Closes the electronics on top of a drone's body and carries a small antenna mast. Datum: vehicle centre, at the upper body plate's top face.

- Body plates: octagons 180 mm across with 39 mm corners. The lower plate's top is 41 mm down.
- Fixing points: M3 threaded posts at ±80 mm on both axes, flush under the upper plate.
- Tallest unit: 46 mm square, central, 14 mm high. A radio 9 mm high starts at y -53.
- Four 30 mm arm tubes leave on the diagonals, their axes 22 mm down. Arm supports begin 132 mm out.
- Power leads leave at the front (-y), 35.5 mm down.
- A push button faces front at x 20, 18 mm down.
- Mast foot at y -40: four M3 screws on an 18 mm square, with a 3 mm lead beside it at x 20.
- Dry weather, sun. 20 a year.

Twenty covers don't pay for a mould, so it is printed in ASA, upside down with its top on the bed, which gives a flat outer face.

It is an octagon 200 mm across with 2 mm walls. Its ceiling is 2 mm above the tallest unit. The skirt ends 14 mm above the lower plate, so the power leads leave under it and the cover lifts off without unplugging them. Arches 31.5 mm wide straddle the arm tubes with 0.75 mm clear, and a 20 mm wide window opens to the button.

Four 11 mm bosses reach down to the upper plate. Their screw heads sit deep, with 5 mm of plastic under them, so ordinary short screws do.

The mast's screws go into heat-set inserts 5 mm long, too long for a 2 mm skin, so the top is thickened to 6 mm over a 26 mm square. That pad fits between the central unit and the radio's edge. A 6 mm hole beside it takes the lead.

The model, in FreeCAD:

```python
"""Cover. Origin in the middle of its top face."""

import math

import FreeCAD as App
import Part
from FreeCAD import Vector

ARM_Z = 390
COVER_TOP = 430
CLEAR3 = 3.4
INSERT_D = 4
ARM_ANGLES = [45, 135, 225, 315]
QUADRANTS = [(1, 1), (-1, 1), (-1, -1), (1, -1)]
ARM_D = 30
HEAD_BORE = 6.2  # for an M3 head
COVER_W, COVER_CHAMFER, COVER_H, COVER_WALL, COVER_BOSS, COVER_GRIP = 200, 44, 45, 2, 11, 5
WINDOW_X, WINDOW_W, WINDOW_H = 20, 20, 16
BODY_T = 3
BODY_GAP = 38
BODY_HIGH = ARM_Z + BODY_GAP / 2
BODY_TOP = BODY_HIGH + BODY_T
POSTS = [(80, 0), (0, 80), (-80, 0), (0, -80)]
MAST_Y = -40
FOOT_PAD, FOOT_PAD_W = 6, 26  # 4 clear of the flight controller
FOOT_SCREWS = [(9 * a, 9 * b) for a, b in QUADRANTS]
GNSS_HOLE_X = 20
DOWN = Vector(0, 0, -1)


def octagon(width, corner, z):
    a = width / 2
    b = a - corner
    points = [(a, -b), (a, b), (b, a), (-b, a), (-a, b), (-a, -b), (-b, -a), (b, -a)]
    points.append(points[0])
    return Part.Face(Part.makePolygon([Vector(x, y, z) for x, y in points]))


part = octagon(COVER_W, COVER_CHAMFER, -COVER_H).extrude(Vector(0, 0, COVER_H))
part = part.makeChamfer(0.6, [e for e in part.Edges if e.CenterOfMass.z > -0.01])
inner_corner = COVER_CHAMFER - COVER_WALL * (2 - math.sqrt(2))  # keeps the wall even
inside = octagon(COVER_W - 2 * COVER_WALL, inner_corner, -COVER_H - COVER_WALL)
part = part.cut(inside.extrude(Vector(0, 0, COVER_H)))

bosses = []
holes = []
post_h = COVER_TOP - BODY_TOP
for x, y in POSTS:
    top = Vector(x, y, 0)
    bosses.append(Part.makeCylinder(COVER_BOSS / 2, post_h, top, DOWN))
    holes.append(Part.makeCylinder(CLEAR3 / 2, post_h, top, DOWN))
    holes.append(Part.makeCylinder(HEAD_BORE / 2, post_h - COVER_GRIP, top, DOWN))

corner = Vector(-FOOT_PAD_W / 2, MAST_Y - FOOT_PAD_W / 2, -FOOT_PAD)
bosses.append(Part.makeBox(FOOT_PAD_W, FOOT_PAD_W, FOOT_PAD, corner))
for x, y in FOOT_SCREWS:
    holes.append(Part.makeCylinder(INSERT_D / 2, FOOT_PAD, Vector(x, MAST_Y + y, 0), DOWN))
holes.append(Part.makeCylinder(3, FOOT_PAD, Vector(GNSS_HOLE_X, MAST_Y, 0), DOWN))

part = part.multiFuse(bosses).removeSplitter()
for hole in holes:
    part = part.cut(hole)

# arches over the root tubes
arch_r = (ARM_D + 1.5) / 2
arch_z = ARM_Z - COVER_TOP
foot_z = arch_z - ARM_D
right, left = Vector(0, arch_r, arch_z), Vector(0, -arch_r, arch_z)
right_foot, left_foot = Vector(0, arch_r, foot_z), Vector(0, -arch_r, foot_z)
outline = Part.Wire([
    Part.LineSegment(right_foot, right).toShape(),
    Part.Arc(right, Vector(0, 0, arch_z + arch_r), left).toShape(),
    Part.LineSegment(left, left_foot).toShape(),
    Part.LineSegment(left_foot, right_foot).toShape(),
])
arch = Part.Face(outline).extrude(Vector(COVER_W, 0, 0))
for angle in ARM_ANGLES:
    part = part.cut(arch.rotated(Vector(0, 0, 0), Vector(0, 0, 1), angle))

# window for the arming switch
window = Part.makeBox(
    WINDOW_W, 2 * COVER_WALL, 2 * WINDOW_H,
    Vector(WINDOW_X - WINDOW_W / 2, -COVER_W / 2, -COVER_H - WINDOW_H),
)
window = window.makeFillet(4, [e for e in window.Edges if e.BoundBox.YLength > 1])
part = part.cut(window)

result = part.removeSplitter()
Part.show(result)
```
